Please design the piece that joins a leg's first servo to the hip of a walking robot. Datum: centre of the floor of a round bore in the hip; x outward, z up.

- The bore is 32.3 mm across and 14.4 mm deep. Two dogs stand 3.5 mm off its floor, 4.7 mm wide, from y ±11.8 outward. M2.5 nuts wait at z ±7.5, sunk 2 mm into the back of the 3.6 mm floor. Four M2 pan heads lie on it at y ±11, z ±7. At x 11.4 a 2.4 mm hole comes down into the bore from above, and a 5.6 mm slot, open to the front, comes up from below.
- The servo's output axis is upright at x 30.4. Its case is 19.6 mm wide; the tail ends 26 mm behind the axis and is 21 mm high up to 10.5 mm behind it, then 25 mm. Two ribs run along top and bottom at y ±5.8, 2.4 mm wide, to the 25 mm height. M2 threads lie 19 mm behind the axis, top and bottom.
- The servo must come out from the front with the leg.

The sole pushes up 13 N, 63 mm beyond the output axis. Twelve a year.

The sole's 13 N acts 93 mm from the bore's floor, which makes 1.2 N m. That tries to pull the lower edge of the plug off the floor. Two M2.5 screws hold it down. The lower one works 23 mm from the upper edge and takes about 53 N.

The piece is a 32 mm plug with a servo pocket open to the front. The M2.5 heads sink into the pocket's end wall, 2 mm thick under each, so the servo slides in over them. The flange stays 0.2 mm off the hip, so that the plug seats on the floor. Slots fit the dogs, and recesses clear the four pan heads.

The pocket is 21.1 mm high for a 21 mm tail, filed to a push fit. Cheeks of 1.5 mm guide the case's sides, and grooves pass its ribs. One M2 screw from above and one from below lock the servo.

It is filament-printed in ABS, solid, standing on the plug's end.

The part in build123d (millimetres):

```python
"""Servo holder. The floor of the hip's bore is at x 26.6 here."""

from build123d import *

M2_CLEAR = 2.4
M2_HEAD = 4.5
M25_CLEAR = 2.9
M25_HEAD = 5.4
WASHER_D = 5
PLAY = 0.15  # a side, where one piece is pushed into another
LEAD_IN = 0.3
BLOCK_HOLES = 14
BLOCK_SINK = 2.4  # depth of the recesses for the four pan heads
HEAVE_Y = 11
INNER_FACE = 41
PLUG_D, PLUG_FLOOR, FLANGE_D, FLANGE_T = 32, 26.6, 35, 1.3
FLANGE_X = INNER_FACE + 0.2  # the plug seats on the bore's floor, not on its flange
HOLDER_SCREW_Z, HOLDER_SEAT = 7.5, 2
DOG_Y, DOG_W, DOG_H = 11.8, 4.7, 3.5  # two dogs key the plug against the foot's fore-and-aft force
CHEEK_T, CHEEK_END, LIP_T, LIP_RISE, SERVO_SEAT = 1.5, 60.5, 1.2, 1.8, 2.5
SERVO_FIT = 0.1  # the pocket is filed to this push fit, which a screw from above and one from below close
SERVO_W, SERVO_TAIL, SERVO_H = 19.6, 26, 25
SERVO_STEP, SERVO_TAIL_H = 10.5, 21
RIB_Y = 5.8
RIB_W = 2.4
SERVO_SCREW_X = 19
SWING_X = 57
LOCK_X = SWING_X - SERVO_SCREW_X  # the upper lock screw runs through hip and plug into the servo
BOTH = (1, -1)


def along(origin, way, x_dir=None):
    """The place at origin whose z points that way."""
    return Plane(origin, x_dir=x_dir, z_dir=way).location


def block(x, y, z):
    """A box between limits; a single number is a width about the middle."""
    x, y, z = (sorted(v) if isinstance(v, tuple) else (-v / 2, v / 2) for v in (x, y, z))
    return Solid.make_box(x[1] - x[0], y[1] - y[0], z[1] - z[0], Plane((x[0], y[0], z[0])))


def round_bar(d, start, way, length):
    """A cylinder from start, for pegs and holes."""
    return Solid.make_cylinder(d / 2, length, Plane(start, z_dir=way))


tail, step, face, lip = SWING_X - SERVO_TAIL, SWING_X - SERVO_STEP - PLAY, FLANGE_X + FLANGE_T, SERVO_H / 2 + LIP_T
with BuildPart() as holder:
    with BuildSketch(Plane.XZ):  # roof and floor, which slope from the flange down to the servo
        Polygon((face, -lip - LIP_RISE), (step, -lip), (step, lip), (face, lip + LIP_RISE), align=None)
    extrude(amount=SERVO_W / 2 + PLAY, both=True)
    add(round_bar(FLANGE_D - 1, (face, 0, 0), (1, 0, 0), step - face), mode=Mode.INTERSECT)
    with BuildSketch(Plane.XY):  # plug and flange
        Polygon((PLUG_FLOOR, 0), (PLUG_FLOOR, PLUG_D / 2 - 0.6), (PLUG_FLOOR + 0.6, PLUG_D / 2), (FLANGE_X, PLUG_D / 2), (FLANGE_X, FLANGE_D / 2),
                (face - 0.4, FLANGE_D / 2), (face, FLANGE_D / 2 - 0.4), (face, 0), align=None)
    revolve(axis=Axis.X)
    add(block((FLANGE_X, CHEEK_END), SERVO_W + 2 * (PLAY + CHEEK_T), SERVO_TAIL_H + 1))
    add(block((step, CHEEK_END), SERVO_W + 2 * PLAY, 2 * lip), mode=Mode.SUBTRACT)
    add(block((tail, CHEEK_END), SERVO_W + 2 * PLAY, (-SERVO_TAIL_H / 2 - SERVO_FIT, SERVO_TAIL_H / 2)), mode=Mode.SUBTRACT)
    mouth = [edge for edge in holder.edges().filter_by(Axis.Y).filter_by_position(Axis.X, step - 0.01, step + 0.01) if abs(edge.center().Z) < SERVO_H / 2 and edge.length > SERVO_W]
    chamfer(mouth, LEAD_IN)
    add([block((tail, CHEEK_END), (end * (RIB_Y - RIB_W / 2 - PLAY), end * (RIB_Y + RIB_W / 2 + PLAY)), SERVO_H + 0.2) for end in BOTH], mode=Mode.SUBTRACT)
    add([block((PLUG_FLOOR, PLUG_FLOOR + DOG_H + 2 * PLAY), (end * (DOG_Y - 2 * PLAY), end * PLUG_D), DOG_W + 2 * PLAY) for end in BOTH], mode=Mode.SUBTRACT)
    add([block((PLUG_FLOOR, PLUG_FLOOR + BLOCK_SINK), (end * (HEAVE_Y - M2_HEAD / 2), end * PLUG_D), (level * (BLOCK_HOLES - M2_HEAD) / 2, level * (BLOCK_HOLES + M2_HEAD) / 2))
         for end in BOTH for level in BOTH], mode=Mode.SUBTRACT)  # room for the four pan heads on the bore's floor
    with Locations(*[along((tail, 0, level * HOLDER_SCREW_Z), (1, 0, 0)) for level in BOTH]):
        CounterBoreHole(M25_CLEAR / 2, M25_HEAD / 2, tail - PLUG_FLOOR - HOLDER_SEAT, tail - PLUG_FLOOR)
    with Locations(along((LOCK_X, 0, -PLUG_D / 2), (0, 0, -1))):
        CounterBoreHole(M2_CLEAR / 2, WASHER_D / 2 + 0.2, (PLUG_D - SERVO_TAIL_H) / 2 - SERVO_SEAT, PLUG_D)

result = holder.part
```
